Between a robot's tool flange and the frame of a gripper we need one connecting piece, 1,000 a year. The flange has a 100 mm recess 8 mm deep, eleven M12 threads on a 160 mm circle, and a 12 mm pin standing out in the twelfth place.

The gripper's centre plate is 40 mm thick, has a 130 mm window, and must sit with its near face 40 mm from the flange. Beams run past on two sides, 280 mm apart. Gripper and load weigh up to 300 kg with their centre 250 mm from the flange, and the robot can twist with 2,700 N m. Every kilogram here comes off the payload. The flange screws go in before the plate is fitted.

Weight counts against the payload, so this is 6061-T6 aluminium rather than steel. It is a disc, turned and then drilled and tapped.

A 6 mm spigot, 0.06 mm under 100 mm, centres it in the recess, and a 12.2 mm hole takes the pin. Eleven flange screws sit in counterbores 20 mm deep, so their heads end 8 mm below the face and the plate lies flat over them.

The plate's screws need their own circle outside those counterbores. Eight M12 threads on 228 mm take 2,700 / 0.114 / 8 = 3 kN each from the full twist. They run through a rim 28 mm thick, over two diameters, which soft aluminium needs. That makes the disc 250 mm across and leaves 15 mm to the beams on each side. A 50 mm hole runs through the centre.

The model, in OpenSCAD:

```openscad
// Gripper adapter.

$fn = 96;
eps = 0.01;

edge = 0.5;
run = 0.06;

// ISO 9409-1-160-11-M12
flange_d = 200;
flange_recess = 100;
flange_circle = 160;
flange_screw_clear = 13.5;
flange_spots = 12;

adapter_d = 250;
adapter_high = 40;
adapter_circle = 228;
adapter_spots = 8;

bore_d = 50;
spigot_high = 6;
step_d = flange_d + 10;
step_high = 12;

counterbore_d = 20;
counterbore_floor = 20;
pin_d = 12.2;
plate_screw = 12;
plate_screw_floor = 8;

// A turned body with its square outer corners chamfered.
module turned() {
    bore = bore_d / 2;
    spigot = (flange_recess - run) / 2;
    step = step_d / 2;
    rim = adapter_d / 2;

    rotate_extrude($fn = 360)
        polygon([
            [bore + edge, -spigot_high],
            [spigot - edge, -spigot_high],
            [spigot, -spigot_high + edge],
            [spigot, 0],
            [step - edge, 0],
            [step, edge],
            [step, step_high],
            [rim - edge, step_high],
            [rim, step_high + edge],
            [rim, adapter_high - edge],
            [rim - edge, adapter_high],
            [bore + edge, adapter_high],
            [bore, adapter_high - edge],
            [bore, -spigot_high + edge]
        ]);
}

// A round cutter from floor to mouth.
module drilled(d, mouth, floor) {
    translate([0, 0, floor])
        cylinder(d = d, h = mouth - floor + eps);
}

difference() {
    turned();

    // counterbores and flange screws
    for (k = [1 : flange_spots - 1])
        rotate([0, 0, k * 360 / flange_spots])
            translate([flange_circle / 2, 0, 0]) {
                drilled(counterbore_d, adapter_high, counterbore_floor);
                drilled(flange_screw_clear, counterbore_floor, -1);
            }

    // pin hole
    translate([flange_circle / 2, 0, 0])
        drilled(pin_d, adapter_high, -1);

    // plate screws
    for (k = [0 : adapter_spots - 1])
        rotate([0, 0, 22.5 + k * 360 / adapter_spots])
            translate([adapter_circle / 2, 0, 0])
                drilled(plate_screw, adapter_high, plate_screw_floor);
}
```
